- Carries the rotor of a 0.25 kW motor. Datum: the motor's mounting face; plus is toward the fan.
- Drive end: standard 14 mm, from -30 to 0 mm, with a key 5 x 5 x 22 mm centred at -15 mm.
- Ball bearings 15 x 35 x 11 mm at 9 to 20 mm and 138 to 149 mm. 15 mm lip seals run at about 4 mm and between 152 and 158 mm.
- Rotor core: bore 20 mm, from 54 to 114 mm, pushed on from the drive end.
- Fan hub: 14 mm bore with a flat 6 mm from the axis, from 162 to 181 mm, held by a retaining ring 1 mm thick.
- Torque 1.7 Nm either way; rotor weight about 17 N; air gap 0.3 mm.

Strength is no issue: 1.7 Nm in the 11 mm left beside the key seat gives 16 x 1,700 / (π x 11³) = 6.5 MPa. Stiffness guards the air gap. With 19 mm between the bearings, 129 mm apart, the rotor's 17 N bends the shaft by less than 0.001 mm. Plain C45 is enough, turned from bar and ground between centres on its seats.

The diameters step up from both ends, so that the pieces go on in turn. The 19 mm part passes through the core's bore, and the core then presses onto 20.03 mm until it meets a 23 mm collar at 114 mm. To carry the torque, that fit needs only 0.45 MPa of pressure at a friction of 0.1. Both bearings stop against 19 mm shoulders.

Toward the fan, a square edge between 14 and 15 mm could cut the lip of the fan-side seal as it is pushed on. So the shaft widens there in a cone 1 mm long, from 161 to 162 mm, like the one at the drive end. The fan stops against the end of its flat, a step 1 mm high.

The key seat is 3 mm deep and 4.97 mm wide, so the key stays put. The fan gets a milled flat and a groove at 181 mm.

The model, in FreeCAD:

```python
"""Motor shaft."""

import FreeCAD as App
import Part
from FreeCAD import Vector

B6202 = (15, 35, 11)
HALF = 50
R15 = (B6202[0] + 0.012) / 2  # bearing seats, k6
ROTOR_BORE_R, ROTOR_FIT = 10, 0.03
ROTOR_SEAT_R = ROTOR_BORE_R + ROTOR_FIT / 2
SHAFT_END_R, KEY_W, KEY_L, KEY_Z = 7, 5, 22, -15  # IEC 60072: 14 j6
KEY_SEAT_W = KEY_W - 0.03
FAN_Z = 162
FAN_HUB_L = 19
FAN_FLAT = 6
MOTOR_SHAFT = [(6.5, -30), (SHAFT_END_R, -29), (SHAFT_END_R, 0), (R15, 1), (R15, 20), (9.5, 20), (9.5, 52), (ROTOR_SEAT_R, 54), (ROTOR_SEAT_R, 114),
               (11.5, 114), (11.5, 118), (9.5, 118), (9.5, 138), (R15, 138), (R15, FAN_Z - 1), (SHAFT_END_R, FAN_Z), (SHAFT_END_R, 184.5), (6.5, 185)]  # a cone at each end leads the seal's lip from 14 up to 15
FAN_GROOVE_R, FAN_GROOVE_W = 6.7, 1.1  # DIN 471 for a shaft of 14


def turned(profile):
    """Revolves (radius, length) points about the z axis; the profile is closed along the axis."""
    points = [Vector(r, 0, z) for r, z in profile]
    points += [Vector(0, 0, profile[-1][1]), Vector(0, 0, profile[0][1]), points[0]]
    return Part.Face(Part.makePolygon(points)).revolve(Vector(0, 0, 0), Vector(0, 0, 1), 360)


def band(r0, r1, z0, z1):
    """A ring of square section."""
    outer = Part.makeCylinder(r1, z1 - z0, Vector(0, 0, z0))
    return outer.cut(Part.makeCylinder(r0, z1 - z0, Vector(0, 0, z0)))


def make_key_seat():
    """The round-ended key seat, from its floor outwards along x."""
    x, r = SHAFT_END_R - 3, KEY_SEAT_W / 2
    low, high = KEY_Z - KEY_L / 2, KEY_Z + KEY_L / 2
    a, b = Vector(x, -r, low + r), Vector(x, -r, high - r)
    c, d = Vector(x, r, high - r), Vector(x, r, low + r)
    outline = Part.Wire([
        Part.LineSegment(a, b).toShape(),
        Part.Arc(b, Vector(x, 0, high), c).toShape(),
        Part.LineSegment(c, d).toShape(),
        Part.Arc(d, Vector(x, 0, low), a).toShape(),
    ])
    return Part.Face(outline).extrude(Vector(KEY_W, 0, 0))


shaft = turned(MOTOR_SHAFT)
shaft = shaft.cut(band(FAN_GROOVE_R, 10, FAN_Z + FAN_HUB_L, FAN_Z + FAN_HUB_L + FAN_GROOVE_W))
shaft = shaft.cut(make_key_seat())
shaft = shaft.cut(Part.makeBox(5, 20, HALF, Vector(FAN_FLAT, -10, FAN_Z)))

result = shaft
Part.show(result)
```
